Each pitch joint of a small robot arm is a fork over a servo. One cheek is driven; this part carries the other and turns freely. Take the seat on the servo's back as z = 0.

- The seat lies in a round recess of 20.9 mm.
- A fixed acetal cap stands in the centre: barrel 10.84 mm, with a flange of 12.2 mm from z = 2.1 to 2.9. Wires leave through it, and a notch for them, 6.6 mm wide, runs down one side of barrel and flange.
- The fork's cheek, 2 mm sheet, lies at z = 3.3. It takes up to five M2 screws, 45° apart on a 16 mm circle, in any of eight positions.

The fork's width scatters, so the part must be able to shift 0.3 mm either way along the axis. A side push on the arm puts about 60 N on it radially. It swings back and forth at up to 46 rpm, dry. 1,500 a year.

The part is a plain bearing and a screw flange in one. It is turned from aluminium 6061-T6, which takes M2 threads and runs dry on the acetal cap.

- **Outside:** 20.5 mm, which leaves 0.2 mm all round in the recess.
- **Bore:** 11 mm on the 10.84 mm barrel, so 0.16 mm of play. Over the 1.5 mm that bears, 60 N gives 60 / (11 × 1.5) = 3.6 MPa on the barrel's full side. Against the notched side only 11 − 6.6 = 4.4 mm of width bears, which gives 60 / (4.4 × 1.5) = 9.1 MPa. Acetal stands that for the length of a push, but not for long swings at full speed: 46 rpm is 0.026 m/s at the bore, which makes 0.24 MPa m/s, and dry acetal lasts at about 0.1.
- **Float:** the ring is 3 mm thick. With its outer face at z = 3.3, its foot stands 0.3 mm off the seat. A 13 mm counterbore, 1.5 mm deep, puts its shoulder 0.3 mm under the cap's flange.
- **Threads:** eight M2 right through on the 16 mm circle. The counterbore comes within 0.5 mm of them, so it can't grow.

The outer edge has a 0.4 mm chamfer, because the fork slides over it in assembly.

The part in OpenSCAD (millimetres):

```openscad
// Idler ring. z = 0 is the servo's middle and z points out of its back, so the seat lies at z = 15.7 (-REBATE).

$fn = 96;

EDGE = 0.4;
HORN_D = 20.5;
HORN_FACE = 19;
HORN_CIRCLE = 8;
REBATE = -15.7;
IDLER_BORE = 11;
IDLER_SINK_D = 13;
CAP_FLANGE = 0.8;
CAP_TOP = 18.6;
IDLER_FLOAT = 0.3;  // each way on its cap: the ring gives way to a fork that comes in, and takes up the scatter of its width
IDLER_FOOT = IDLER_FLOAT - REBATE;
IDLER_SINK = HORN_FACE - CAP_TOP + CAP_FLANGE + IDLER_FLOAT;

eps = 0.01;

module disc() {
    height = HORN_FACE - IDLER_FOOT;
    rotate_extrude()
        polygon([
            [0, 0],
            [HORN_D / 2, 0],
            [HORN_D / 2, height - EDGE],
            [HORN_D / 2 - EDGE, height],
            [0, height]
        ]);
}

module hole(r) {
    translate([0, 0, IDLER_FOOT - eps])
        cylinder(r = r, h = HORN_FACE - IDLER_FOOT + 2 * eps);
}

module ring() {
    difference() {
        translate([0, 0, IDLER_FOOT])
            disc();
        hole(IDLER_BORE / 2);
        translate([0, 0, HORN_FACE - IDLER_SINK])
            cylinder(d = IDLER_SINK_D, h = IDLER_SINK + eps);
        for (i = [0:7])
            rotate([0, 0, i * 45])
                translate([HORN_CIRCLE, 0, 0])
                    hole(1);
    }
}

ring();
```
